A belt housing on a robot's forearm has two windows through which a fitter checks belt tension, and each needs a lid that keeps clay dust out. The window is 90 x 22 mm in a flat cast wall, with two M5 threads on its long centre line, 104 mm apart. A flange stands out of the wall 16 mm to one side of that line. The lid carries no load, comes off with one tool, and 800 are needed a year.

A flat lid is enough, since the wall is flat and nothing pushes on it. It is laser-cut from 2 mm DC01 sheet and painted, with no tooling and no folds.

The flange limits the width: at 30 mm the edge stops 1 mm short of it and still overlaps the window by 4 mm along each side. The length of 118 mm overlaps each end by 14 mm, which makes room for the screws outside the opening. Their 5.5 mm holes sit 7 mm from the ends.

Corners of 8 mm radius spare the fitter's hands and hold paint better than sharp ones. The outline is symmetrical, so the lid fits either way round and in both windows.

The model, in build123d:

```python
"""Window cover."""

from build123d import *

def corners(w, h):
    return sorted({(i * w / 2, j * h / 2) for i in (-1, 1) for j in (-1, 1)})


CLEAR = {3: 3.4, 4: 4.5, 5: 5.5, 6: 6.6, 8: 9, 10: 11, 12: 13.5, 16: 17.5}
WINDOW_COVER = (118, 30, 2)
WINDOW_SPOTS = corners(104, 0)
size = WINDOW_COVER
r = 8
spots = WINDOW_SPOTS
m = 5
rim = 0

w, h, t = size
with BuildPart() as cover:
    with BuildSketch():
        RectangleRounded(w, h, r)
        if rim:
            RectangleRounded(w - 2 * rim, h - 2 * rim, r - rim, mode=Mode.SUBTRACT)
        with Locations(spots):
            Circle(CLEAR[m] / 2, mode=Mode.SUBTRACT)
    extrude(amount=t)

result = cover.part
```
